Design the underside of a toy quadcopter's body, which houses its battery. Datum: body centre on the frame's lower rim, z up, nose toward -y, in mm.

- Frame rim: a diamond about 86 x 61 with hollow sides of radius 37.3 about (±44.2, ±44.2). Deck underside at z 6.
- Canopy bosses, 3.2 across with 1.1 pilots, come through the deck to z 5.2 at (0, -32), (0, 37.5) and (±23.5, 0).
- Four arm keels, 4.4 wide, cross the rim at (±16.4, ±19.2), 42° from the x axis, down to z -1.0.
- Cell 25 x 44 x 8.5, 17 g, enters from below; underside z -3.5. Hold its ends in a 0.85 m fall (0.14 J).
- Plug pair 11.2 x 5.8 x 4.2 lies across at y 26.4.
- Door: ribs 27.8 apart outside and 38 long; 7 mm tab hooking in at y -25.5; M2 screw with 4 mm clip at (0, 32.7), its nut 4 across flats and kept down by two frame posts that end at z -0.05. A fence on the door, 15.6 wide and 4.2 high, stands behind the cell at y 22.1.
- Yearly need: 200,000.

Everything here enters from above or below, so a shallow ABS moulding with a single draw direction suits it. The floor is 1.2 mm thick and lies 3.5 mm under the rim, level with the cell's underside.

Four towers rise to the deck. Each has a 3.4 mm recess that centres it on a canopy boss and a well for the screw's head. Each screw therefore clamps belly, deck and canopy together.

The opening lets cell, door ribs and plug pair through. Four end stops, 1.2 mm thick, leave the cell 0.4 mm at each end and limit its travel in a fall. Halting 0.14 J within 1 mm takes 140 N; loaded at half height and at 45 MPa, a plain front pair would bend at about 100 N and a plain rear pair, 1.3 mm wide each, at 20 N, with some 80 N more from the door's fence. Each stop therefore has a buttress behind it, 1.2 mm thick, 2.4 mm long and ending 0.1 mm under the rim, which brings the rear pair alone to about 165 N and the front pair to about 235 N. The rear buttresses run into the side wall. Gaps 4.6 mm wide in the rim clear the keels by 0.15 mm underneath.

The door's nut drops into a hexagonal pocket from above, and the screw pulls it down onto a 1 mm floor. Under that floor a recess 4.4 mm across and 0.7 mm deep takes the screw's clip, so the door can close flat.

The model, in FreeCAD:

```python
"""Belly. Here z counts from the ground, so the brief's datum, the frame's lower rim, lies at z 28.2 (BASE_Z)."""

import FreeCAD as App
import Part
from FreeCAD import Vector
from math import acos, atan2, cos, degrees, hypot, radians, sin, tan

WALL = 1.0
DRAFT = 1.0
DEEP_DRAFT = 0.6
PLAY = 0.1
ROOT_R = 0.3
CATCH_GAP = 0.15  # under the arms' keels
ROTOR_XY = 44.2
SPOKE_ANGLE = 42
CORNERS = {"front left": (1, -1), "rear left": (1, 1), "rear right": (-1, 1), "front right": (-1, -1)}
RING_IN = 36.3
RING_SEAM = 32.0
BASE_Z = 28.2
KEEL = [(17.4, 23.5, 2.4), (21.4, 24.8, 1.75), (39.6, 27.5, 2.2)]  # an arm's keel: radius from the rotor's axis, height of the underside, half width
GUSSET_END = 39.6
HOLLOW_R = 37.35
BODY_SIDE = 31.0
BODY_TIP = 45.5
NOSE_R = 5.5
BODY_WALL = 1.0
CHIN = 2.4  # how far nose and tail are drawn in at the frame's lower rim
FLARE = -(RING_SEAM - BASE_Z) * tan(radians(DRAFT))
DECK_Z = 34.2
BODY_SCREWS = [(0, -32.0), (0, 37.5), (23.5, 0), (-23.5, 0)]
CANOPY_BOSS_Z = 33.4
CLEAR_D = 1.6
SCREW_BOSS_D = 3.2
WELL_D = 3.1
BELLY_Z, FLOOR_T, TOWER_D, TOWER_SEAT = 24.7, 1.2, 5.1, 32.2
CELL_W = 25.0
CELL_L = 44.0
BAY_PLAY = 0.4
BAY_W, BAY_L = CELL_W + 2 * BAY_PLAY, CELL_L + 2 * BAY_PLAY
POCKET_W = 16.4
POCKET_END = 29.4
TAB_END = -25.5
TAB_W = 7.0
DOOR_SCREW_Y = 32.7
DOOR_RIB_END = 19.0
RIB_WAY_W = BAY_W + 2 * (WALL + 2 * PLAY)
STOP_T, STOP_TOP, STOP_OUT, FRONT_STOP_IN, REAR_STOP_IN = 1.2, 28.7, 11.2, 4.5, 9.9  # end stops of the cell
BUTTRESS_L = 2.4  # behind each stop, which would bend in a fall without it
DOOR_SCREW_D = 2.0
CLIP_RECESS_D, CLIP_RECESS = 4.4, 0.7
NUT_AF, NUT_T = 4.0, 1.6  # ISO 4032 M2
NUT_Z = BELLY_Z + CLIP_RECESS + WALL


def polar(r, angle, centre=(0, 0)):
    return centre[0] + r * cos(radians(angle)), centre[1] + r * sin(radians(angle))


def pod_place(corner):
    sx, sy = CORNERS[corner]
    x, y = polar(1, SPOKE_ANGLE)
    turn = App.Rotation(Vector(0, 0, 1), degrees(atan2(-sy * y, -sx * x)))
    return App.Placement(Vector(sx * ROTOR_XY, sy * ROTOR_XY, 0), turn)


PODS = [pod_place(corner) for corner in CORNERS]


def lobe_radius(hollow, side):
    """Radius of the side lobe that touches both hollow sides."""
    back = ROTOR_XY - side
    return (back**2 + ROTOR_XY**2 - hollow**2) / (2 * (hollow - back))


def outline(inset=0.0, tuck=0.0):
    """Plan of the body. inset moves it inward all round, tuck draws nose and tail in further, and the side lobes a little."""
    hollow, side, tip, nose = HOLLOW_R + inset, BODY_SIDE - inset - 0.3 * tuck, BODY_TIP - inset - tuck, NOSE_R - inset
    ring, lobe = (ROTOR_XY, ROTOR_XY), lobe_radius(hollow, side)
    to_lobe = 180 + degrees(atan2(ROTOR_XY, ROTOR_XY - side + lobe))
    behind = ROTOR_XY - tip + nose
    to_nose = 180 + degrees(atan2(behind, ROTOR_XY) + acos((hollow + nose) / hypot(ROTOR_XY, behind)))
    a, b, c = polar(hollow, to_lobe, ring), polar(hollow, to_nose, ring), polar(-nose, to_nose, (0, tip - nose))
    m = polar(hollow, (to_lobe + to_nose) / 2, ring)
    curves = []
    # half the way round at a time, from a side lobe over nose or tail to the other side lobe
    for s in (1, -1):
        p, q, r, n = [Vector(s * x, s * y, 0) for x, y in (a, b, c, m)]
        p2, q2, r2, n2 = [Vector(-s * x, s * y, 0) for x, y in (a, b, c, m)]
        curves += [
            Part.Arc(Vector(s * a[0], -s * a[1], 0), Vector(s * side, 0, 0), p),
            Part.Arc(p, n, q),
            Part.LineSegment(q, r),
            Part.Arc(r, Vector(0, s * tip, 0), r2),
            Part.LineSegment(r2, q2),
            Part.Arc(q2, n2, p2),
        ]
    return Part.Wire([curve.toShape() for curve in curves])


def drafted(plan, start, end, draft=DRAFT):
    """A plan drawn up or down from one height to another, narrowing by the draft."""
    inset = abs(end - start) * tan(radians(draft))
    tip = []
    for i, p in enumerate(plan):
        a = (plan[i - 1] - p).normalize()
        b = (plan[(i + 1) % len(plan)] - p).normalize()
        tip.append(p + (a + b) * (inset / a.cross(b).Length))
    wires = []
    for points, z in ((plan, start), (tip, end)):
        wires.append(Part.makePolygon([p + Vector(0, 0, z) for p in points + points[:1]]))
    return Part.makeLoft(wires, True, True)


def rectangle(x0, x1, y0, y1):
    return [Vector(x0, y0, 0), Vector(x1, y0, 0), Vector(x1, y1, 0), Vector(x0, y1, 0)]


def pin(d, start, end, draft=0.0, at=(0, 0)):
    """A boss or core pin of diameter d at its start."""
    tip = d / 2 - abs(end - start) * tan(radians(draft))
    points = [(0, start), (d / 2, start), (tip, end), (0, end), (0, start)]
    half = Part.Face(Part.makePolygon([Vector(x, 0, z) for x, z in points]))
    return half.revolve(Vector(0, 0, 0), Vector(0, 0, 1), 360).translated(Vector(at[0], at[1], 0))


def boss(d, start, end, draft, at=(0, 0)):
    """A drafted boss with a fillet where it leaves its wall."""
    way, r = (1 if end > start else -1), d / 2
    tip = r - abs(end - start) * tan(radians(draft))
    points = [(r, start + way * ROOT_R), (tip, end), (0, end), (0, start), (r + ROOT_R, start)]
    points = [Vector(x, 0, z) for x, z in points]
    edges = [Part.LineSegment(p, q).toShape() for p, q in zip(points, points[1:])]
    near = ROOT_R * (1 - cos(radians(45)))
    edges.append(Part.Arc(points[-1], Vector(r + near, 0, start + way * near), points[0]).toShape())
    half = Part.Face(Part.Wire(edges))
    return half.revolve(Vector(0, 0, 0), Vector(0, 0, 1), 360).translated(Vector(at[0], at[1], 0))


def keel_z(r):
    (r0, z0, _), (r1, z1, _) = KEEL[1:]
    return z0 + (z1 - z0) * (r - r0) / (r1 - r0)


def pan(*rows):
    """A body through plans of (height, inset, tuck)."""
    plans = [outline(inset, tuck).translated(Vector(0, 0, z)) for z, inset, tuck in rows]
    return Part.makeLoft(plans, True, False, False, 8)


def belly_wells():
    """Wells for the heads of the body's screws."""
    return [pin(WELL_D + 0.15, BELLY_Z - 1, TOWER_SEAT, DEEP_DRAFT, at) for at in BODY_SCREWS]


def keel_notches():
    """Gaps in the belly's rim for the arms' keels."""
    half = KEEL[-1][2] + PLAY
    notch = drafted(rectangle(RING_IN, GUSSET_END + 0.3, -half, half), BASE_Z + 0.1, keel_z(HOLLOW_R) - CATCH_GAP, 3)
    return [notch.transformed(place.toMatrix()) for place in PODS]


def hexagon(across, at):
    r = across / 2 / cos(radians(30))
    return [Vector(*polar(r, 60 * i, at), 0) for i in range(6)]


def floor_opening(x0, x1, y0, y1, r=0.0):
    """A block as thick as the floor, with its upright edges rounded."""
    block = Part.makeBox(x1 - x0, y1 - y0, FLOOR_T, Vector(x0, y0, BELLY_Z))
    if r:
        block = block.makeFillet(r, [e for e in block.Edges if e.BoundBox.ZLength > FLOOR_T / 2])
    return block


def make_belly():
    """Shallow pan with the battery bay."""
    floor = BELLY_Z + FLOOR_T
    belly = pan((BASE_Z, FLARE, CHIN), (floor + 0.1, 0.2, CHIN + 1.5), (BELLY_Z, 0.6, CHIN + 3.6))
    belly = belly.cut(pan((BASE_Z, BODY_WALL, CHIN + 0.5), (floor, BODY_WALL + 0.3, CHIN + 2.7)))
    # end stops of the cell
    stops = []
    for sx, sy in CORNERS.values():
        inner = REAR_STOP_IN if sy > 0 else FRONT_STOP_IN
        stops.append(drafted(rectangle(sx * inner, sx * STOP_OUT, sy * BAY_L / 2, sy * (BAY_L / 2 + STOP_T)), floor, STOP_TOP, DEEP_DRAFT))
        # a buttress behind the stop's middle, rooted in the stop and just clear of the frame
        middle = (inner + STOP_OUT) / 2
        stops.append(drafted(rectangle(sx * (middle - STOP_T / 2), sx * (middle + STOP_T / 2), sy * (BAY_L / 2 + STOP_T / 2), sy * (BAY_L / 2 + STOP_T + BUTTRESS_L)), floor, BASE_Z - PLAY, DEEP_DRAFT))
    belly = belly.fuse(stops).removeSplitter()
    # towers that clamp the deck, each centred on a boss of the canopy
    for at in BODY_SCREWS:
        belly = belly.fuse(boss(TOWER_D + 0.15, floor, DECK_Z, DEEP_DRAFT, at))
        belly = belly.cut(pin(SCREW_BOSS_D + 2 * PLAY, DECK_Z, CANOPY_BOSS_Z, at=at))
        belly = belly.cut(pin(CLEAR_D, TOWER_SEAT, DECK_Z, at=at))
    belly = belly.cut(belly_wells())
    belly = belly.cut(keel_notches())
    # pocket for the door's nut, which the screw draws down onto the floor, and a recess under it for the screw's clip
    nut = (0, DOOR_SCREW_Y)
    belly = belly.fuse(drafted(hexagon(NUT_AF + 2 * WALL, nut), floor, NUT_Z + NUT_T))
    belly = belly.cut(drafted(hexagon(NUT_AF + 1.5 * PLAY, nut), NUT_Z + NUT_T, NUT_Z))
    belly = belly.cut([pin(DOOR_SCREW_D + 4 * PLAY, BELLY_Z, NUT_Z, at=nut), pin(CLIP_RECESS_D, BELLY_Z, BELLY_Z + CLIP_RECESS, DRAFT, nut)])
    # the opening, with room for the door's ribs, a pocket for the plug and a notch for the door's tab
    belly = belly.cut([
        floor_opening(-BAY_W / 2, BAY_W / 2, -BAY_L / 2, BAY_L / 2, 1),
        floor_opening(-RIB_WAY_W / 2, RIB_WAY_W / 2, -DOOR_RIB_END - 0.3, DOOR_RIB_END + 0.3, 0.5),
        floor_opening(-POCKET_W / 2, POCKET_W / 2, 0, POCKET_END, 2),
        floor_opening(-TAB_W / 2 - 0.2, TAB_W / 2 + 0.2, TAB_END, 0),
    ])
    return belly.removeSplitter()


result = make_belly()
Part.show(result)
```
